- One of the two side walls of a robot's wrist box, with the hand hung between them. Students should see the drive at work.
- Datum: the wrist axis, z up.
- The walls' inner faces are 68 mm apart. Each holds a 10 × 19 × 5 bearing, whose inward side must be 3 mm from the inner face. Bought stock can vary by several tenths in thickness.
- A top plate, 64 wide and 8 mm thick, lies between the walls with its upper face at z = 82. Through each wall, two M3 screws 44 mm apart enter its end at half its thickness.
- One wall carries a motor at z = 36: 12 mm pilot, two M3 screws 22 mm apart. The other carries a sensor on the axis, with two M3 screws 34 mm apart.
- Load: 180 N of tooth force and a 0.5 kg object.
- 4 a year.

The drive should be visible and the load is small: 180 N on a 19 × 5 mm bearing is about 2 MPa. So the wall can be clear acrylic, 8 mm thick, milled from cast sheet.

What matters is not to craze it. A laser would leave stressed edges that craze when epoxy touches them, and it can't cut the seat's shoulder or a flat-bottomed pocket. Acrylic expands about six times as much as steel, and a pressed bearing would strain the seat. I bore the seat to 19.06 mm and bond the ring with flexible epoxy. The motor's screws have flat-bottomed pockets, 6 mm wide and 3.2 mm deep, because a countersunk head would wedge the hole open.

The seat opens outward and ends on a 16 mm shoulder. Its depth is measured from the inner face, so the sheet's thickness doesn't shift the bearing.

The outline is 64 mm wide at the top plate and ends in a 24 mm radius round the axis, which leaves over 14 mm of acrylic outside the seat. Both walls get the holes for motor and sensor, so one drawing serves for both.

The part in FreeCAD (millimetres):

```python
"""Wrist side. The origin is the middle of the top edge, at half the sheet's thickness; y runs up, so the wrist axis is at y = -82, and +z points outward."""

import FreeCAD as App
import Part
from FreeCAD import Vector
from math import acos, atan2, cos, hypot, radians, sin

Z = Vector(0, 0, 1)
CLEAR = {3: 3.4, 4: 4.5, 5: 5.5, 6: 6.6, 8: 9, 12: 13.5}
HEAD_POCKET = (6, 3.2)
TIGHT = 0.02  # off the hole for a bearing's outer ring that is pressed in
BOND = 0.06
LEAD_IN = 0.4  # on turned edges; the edges of plates are only broken, and are drawn sharp
END_PLAY = 0.5
BEARINGS = {"6800": (10, 19, 5), "7000": (10, 26, 8), "6801": (12, 21, 5), "6901": (12, 24, 6), "6001": (12, 28, 8), "6902": (15, 28, 7), "6004": (20, 42, 12), "3004": (20, 42, 16), "6206": (30, 62, 16)}
POTS = {6: (20, 6, 13, 2, 3, 9, 8), 10: (28, 6, 17, 2, 3, 13, 8), 12: (28, 6, 18, 2, 3, 15, 10), 15: (32, 6, 20, 2, 3, 18, 8),
        20: (48, 12, 30, 4, 5, 27, 18), 30: (60, 12, 40, 4, 5, 38, 16)}  # by bore: case d, t; ear radius, t, screw; rotor d, length
MOTOR_SHAFT = 6
PINNED_SHAFT = 8
MOTOR_PILOT = 12
MOTORS = {"Pitch": (37, 80, 28, MOTOR_SHAFT, 34), "Twist": (32, 90, 26, PINNED_SHAFT, 26), "Wrist": (30, 48, 22, MOTOR_SHAFT, 27), "Eye": (64, 86, 36, MOTOR_SHAFT, 61)}  # diameter, length, screw circle, shaft, can
GEAR_TEETH = 54
PINION_TEETH = 18
MODULE = 1
MESH = MODULE * (GEAR_TEETH + PINION_TEETH) / 2
AXLE_D = 10
SEAT_LIP = 3  # a seat's shoulder stands at least this far in on the diameter
ACRYLIC = 8
WRIST_L = 82
WRIST_W = 64
WRIST_R = 24
WRIST_SCREW_X = (-22, 22)


def belt(*wheels):
    """The outline that a taut belt takes anticlockwise round wheels (x, y, radius): no radius is a corner, a negative one a hollow."""
    wheels = [(*wheel, 0)[:3] for wheel in wheels]
    runs = []
    for (x0, y0, r0), (x1, y1, r1) in zip(wheels, wheels[1:] + wheels[:1]):
        out = atan2(y1 - y0, x1 - x0) - acos((r0 - r1) / hypot(x1 - x0, y1 - y0))
        runs.append((Vector(x0 + r0 * cos(out), y0 + r0 * sin(out), 0), Vector(x1 + r1 * cos(out), y1 + r1 * sin(out), 0)))
    edges = []
    for (start, end), (onward, _) in zip(runs, runs[1:] + runs[:1]):
        edges.append(Part.LineSegment(start, end).toShape())
        chord = onward - end
        if chord.Length > 1e-6:
            bisector = (end - start) * (1 / (end - start).Length) + chord * (1 / chord.Length)
            middle = end + bisector * (chord.Length / bisector.dot(bisector))
            edges.append(Part.Arc(end, middle, onward).toShape())
    return Part.Face(Part.Wire(edges))


def circle(diameter, count=4, first=45, centre=(0, 0)):
    """Points evenly round a circle."""
    return [(centre[0] + diameter / 2 * cos(radians(first + 360 * k / count)), centre[1] + diameter / 2 * sin(radians(first + 360 * k / count))) for k in range(count)]


def grid(xs, ys):
    return [(x, y) for x in xs for y in ys]


def holes(diameter, points, thickness):
    """Tools for round holes through a plate."""
    return [Part.makeCylinder(diameter / 2, thickness, Vector(x, y, -thickness / 2)) for x, y in points]


def sink(profile, points):
    """Round tools of this profile (radius, depth), sunk down from each point."""
    outline = [Vector(0, 0, 0)] + [Vector(r, 0, -depth) for r, depth in profile]
    tool = Part.Face(Part.makePolygon(outline + outline[:1])).revolve(Vector(0, 0, 0), Z, 360)
    return [tool.translated(Vector(*point)) for point in points]


def counterbored(points, thickness):
    """M3 clearance holes with a pocket for the head in a plate's top."""
    diameter, depth = HEAD_POCKET
    return sink([(diameter / 2, 0), (diameter / 2, depth), (CLEAR[3] / 2, depth), (CLEAR[3] / 2, thickness), (0, thickness)], [(*p, thickness / 2) for p in points])


def lip_d(bearing):
    outside = BEARINGS[bearing][1]
    return outside - max(SEAT_LIP, outside // 6)


def seat(bearing, points, thickness, blind=False, bonded=False):
    """Bearing seats in a plate's top, each with a lead-in and a shoulder for the outer ring."""
    _, outside, width = BEARINGS[bearing]
    radius = (outside + BOND if bonded else outside - TIGHT) / 2
    lip, floor = lip_d(bearing) / 2, width + END_PLAY if blind else thickness
    return sink([(radius + LEAD_IN, 0), (radius, LEAD_IN), (radius, width), (lip, width), (lip, floor), (0, floor)], [(*p, thickness / 2) for p in points])


def pot_holes(centre, thickness, bore=AXLE_D, first=0):
    return holes(POTS[bore][4], circle(2 * POTS[bore][2], 2, first, centre), thickness)


axis, motor = (0, -WRIST_L), (0, MESH - WRIST_L)
outline = belt((*axis, WRIST_R), (WRIST_W / 2 - 10, motor[1] - 10, 10), (WRIST_W / 2, 0), (-WRIST_W / 2, 0), (10 - WRIST_W / 2, motor[1] - 10, 10))
part = outline.translated(Vector(0, 0, -ACRYLIC / 2)).extrude(Z * ACRYLIC)

tools = holes(CLEAR[3], grid(WRIST_SCREW_X, [-ACRYLIC / 2]), ACRYLIC)
tools += holes(MOTOR_PILOT + 0.5, [motor], ACRYLIC)
tools += pot_holes(axis, ACRYLIC)
tools += seat("6800", [axis], ACRYLIC, bonded=True)
tools += counterbored(circle(MOTORS["Wrist"][2], 2, 0, motor), ACRYLIC)

result = part.cut(tools)
Part.show(result)
```
